We need the ring that a camera window rests on, 60 m under water (0.6 MPa).

The glass is 42 mm across and 5 mm thick. It sits in a metal faceplate, in a pocket 42.4 mm wide and 7.4 mm deep from the back face, with a soft gasket in front that takes 1.2 mm when squeezed. From the back, the first 5.2 mm of the pocket are bored to 45.2 mm. There an O-ring of 2 mm cord surrounds the glass's edge; it needs 2.7 mm of length and something firm behind it.

A metal bracket with a 30 mm hole closes the pocket at the back face and carries your ring. The lens looks through that hole, and the ring mustn't narrow its view. Glass must not touch metal. 100 a year.

Water presses the glass back with 0.6 x 1385 = 831 N. The seat must be firm enough not to creep, yet softer than glass, so I choose acetal.

What is left of the pocket behind the glass is 7.4 - 5 - 1.2 = 1.2 mm, and that is the floor's thickness. Its bore is 32 mm, wider than the bracket's hole, so the view stays free. Between 32 and 42 mm the glass bears on 581 mm², at 1.4 MPa.

A rim rises to 2.5 mm. It centres the glass in a 42.2 mm recess, keeps its edge off the metal, and backs the O-ring, which has the remaining 2.7 mm of the bore. Outside, the ring is 45.1 mm, a free fit in the faceplate; nothing needs to hold it there, as the bracket traps it.

The ring is turned. Recess and rim are cut in one chucking, and the back is faced in soft jaws so that the thin floor stays flat.

The part in FreeCAD (millimetres):

```python
"""Window seat."""

import math
import FreeCAD as App
import Part
from FreeCAD import Vector

SQUEEZED = 0.8  # the O-ring's cord between glass and bore, as a share of its thickness
GLASS_D = 42
GLASS_CORD = 2
SEAT_T = 1.2
SEAT_RIM = 1.3
GLASS_GLAND_D = GLASS_D + 2 * SQUEEZED * GLASS_CORD
CRADLE_BORE = 30


def chamfered(profile):
    """A turned profile's corners (r, z) or (r, z, chamfer) as plain points."""
    points = []
    for k, c in enumerate(profile):
        near = [profile[k - 1], profile[(k + 1) % len(profile)]] if len(c) > 2 else []
        points += [tuple(round(c[i] + (n[i] - c[i]) * c[2] / math.dist(n[:2], c[:2]), 4) for i in (0, 1)) for n in near] or [c]
    return points


def section(profile):
    """The half section that revolves about Z."""
    points = [Vector(r, 0, z) for r, z in chamfered(profile)]
    return Part.Face(Part.makePolygon(points + points[:1]))


def window_seat_profile():
    glass, outside, top = GLASS_D / 2 + 0.1, GLASS_GLAND_D / 2 - 0.05, SEAT_T + SEAT_RIM
    return [(CRADLE_BORE / 2 + 1, 0), (outside, 0), (outside, top, 0.2), (glass, top, 0.2), (glass, SEAT_T), (CRADLE_BORE / 2 + 1, SEAT_T)]


ring = section(window_seat_profile()).revolve(Vector(0, 0, 0), Vector(0, 0, 1), 360)

result = ring
Part.show(result)
```
